Last pinion in a robot servo's gear train; it drives the gear on the output shaft. Heights are from the underside of that gear.

- Output gear: 32 teeth, module 1.25, 20 degrees, profile shift -0.3, from 0 to 10 mm, case-hardened. Centre distance 27.5 mm.
- A wheel with a 14 mm bore, from 10.5 to 16.5 mm, shares this part's axis and drives it. The two must turn as one.
- Both turn on a fixed hardened pin, 6 mm m6, with grease.
- Shims limit the room along the pin to 16.7 mm.
- Peak torque at the output gear is 19.6 N m, in both directions. This part turns at no more than 58 rpm.
- Play at the output matters.
- Enclosed. 1,500 a year.

A centre distance of 27.5 mm at module 1.25 leaves 12 teeth for the pinion. So few would be undercut, and a profile shift of +0.3 prevents that and thickens their roots. Thinning is only 0.025 module, because play here reaches the output in full.

Peak load is 19.6 / 0.020 = 980 N on a 10 mm face. The pinion is therefore 16MnCr5, case-hardened, with hard flanks over a tough core. From the 6.05 mm bore to the tooth roots, 3.3 mm of steel remains.

The teeth are hobbed right through the whole length. At the wheel's end they are ground down to stumps of 14.045 mm, a press seat for the 14 mm bore. The full teeth end at 10.5 mm and form the shoulder that the wheel meets. A 0.5 mm undercut behind them gives the grinding wheel room to run out.

Bore and seat are ground in one holding, so the wheel runs true. At 16.5 mm long, the part leaves 0.2 mm of end play.

The part in build123d (millimetres):

```python
"""Fourth pinion."""

import math
from collections import namedtuple
from build123d import *

UP = (0, 0, 1)


def toward(start, angle, distance):
    return (start[0] + distance * math.cos(math.radians(angle)), start[1] + distance * math.sin(math.radians(angle)))


Gear = namedtuple("Gear", "module teeth shift thinning")
PRESSURE_ANGLE = 20
SHIFT = 0.3  # plus on the pinions and minus on the wheels
PINION_TEETH = 12
MODULES = (0.5, 0.6, 0.8, 1, 1.25)
WHEEL_TEETH = (43, 42, 35, 37, 32)
THINNINGS = (0.1, 0.05, 0.05, 0.025, 0.025)  # of each tooth, in modules, for backlash: most at the motor, whose nose has play in its seat, and least at the output
MOTOR_PINION, FIRST_PINION, SECOND_PINION, THIRD_PINION, FOURTH_PINION = (Gear(m, PINION_TEETH, SHIFT, t) for m, t in zip(MODULES, THINNINGS))
FIRST_WHEEL, SECOND_WHEEL, THIRD_WHEEL, FOURTH_WHEEL, OUTPUT_GEAR = (Gear(m, z, -SHIFT, t) for m, z, t in zip(MODULES, WHEEL_TEETH, THINNINGS))


def tip_d(gear):
    return gear.module * (gear.teeth + 2 + 2 * gear.shift)


def root_d(gear):
    return gear.module * (gear.teeth - 2.5 + 2 * gear.shift)


Cluster = namedtuple("Cluster", "wheel wheel_w pinion pinion_w seat_d press pin_d")
FOURTH_GEAR = Cluster(FOURTH_WHEEL, 6, FOURTH_PINION, 10.5, seat_d=14, press=0.045, pin_d=6)
BORE_PLAY = 0.05  # as ground; the wheel's press fit takes up to 0.017 of it, and the pin's m6 up to 0.012
UNDERCUT_W, TOOTH_CHAMFER = 0.5, 0.3


def gear_height(cluster):
    return cluster.wheel_w + cluster.pinion_w


def tooth_gaps(gear):
    """The gaps between involute teeth, each flank drawn as two arcs; a tooth stands on +x."""
    angle = math.radians(PRESSURE_ANGLE)
    pitch_r = gear.module * gear.teeth / 2
    base_r, root_r = pitch_r * math.cos(angle), root_d(gear) / 2
    half_tooth = gear.module * (math.pi / 2 + 2 * gear.shift * math.tan(angle) - gear.thinning) / (2 * pitch_r) + math.tan(angle) - angle
    low, high = max(base_r * 1.001, root_r + 0.4 * gear.module), tip_d(gear) / 2 + 0.1 * gear.module
    radii = [low + (high - low) * (k / 4) ** 1.5 for k in range(5)]
    rolls = [math.acos(base_r / r) for r in radii]
    flank = [toward((0, 0), math.degrees(math.pi / gear.teeth - half_tooth + math.tan(a) - a), r) for r, a in zip(radii, rolls)]
    other = [(x, -y) for x, y in flank]
    with BuildSketch() as gap:
        with BuildLine():
            for side in (flank, other):
                ThreePointArc(*side[:3])
                ThreePointArc(*side[2:])
            ThreePointArc(flank[-1], (high, 0), other[-1])
            ThreePointArc(other[0], (root_r, 0), flank[0])
        make_face()
    with BuildSketch() as gaps:
        with PolarLocations(0, gear.teeth, start_angle=180 / gear.teeth):
            add(gap.sketch)
    return gaps.sketch


def half_section(points):
    """The section of a turned piece, from its (radius, z) corners."""
    with BuildSketch(Plane.XZ) as section:
        with BuildLine():
            Polyline(*points, close=True)
        make_face()
    return section.sketch


def pinion_blank(cluster):
    """(radius, z) corners of a turned pinion. The teeth run on through its collar, where their ground stumps are the wheel's press seat; behind it lies an undercut."""
    tip, seat, neck = tip_d(cluster.pinion) / 2, (cluster.seat_d + cluster.press) / 2, root_d(cluster.pinion) / 2 - 0.1
    hole, width, top, c = (cluster.pin_d + BORE_PLAY) / 2, cluster.pinion_w, gear_height(cluster), TOOTH_CHAMFER
    return [(hole + c, 0), (tip - c, 0), (tip, c), (tip, width), (neck, width), (neck, width + UNDERCUT_W), (seat, width + UNDERCUT_W),
            (seat, top - c), (seat - c, top), (hole + c, top), (hole, top - c), (hole, c)]


def hobbed(blank, gear):
    section, gaps = half_section(blank), tooth_gaps(gear)
    with BuildPart() as part:
        revolve(section, Axis.Z)
        extrude(gaps, max(z for _, z in blank), dir=UP, mode=Mode.SUBTRACT)
    return part.part


cluster = FOURTH_GEAR

result = hobbed(pinion_blank(cluster), cluster.pinion)
```
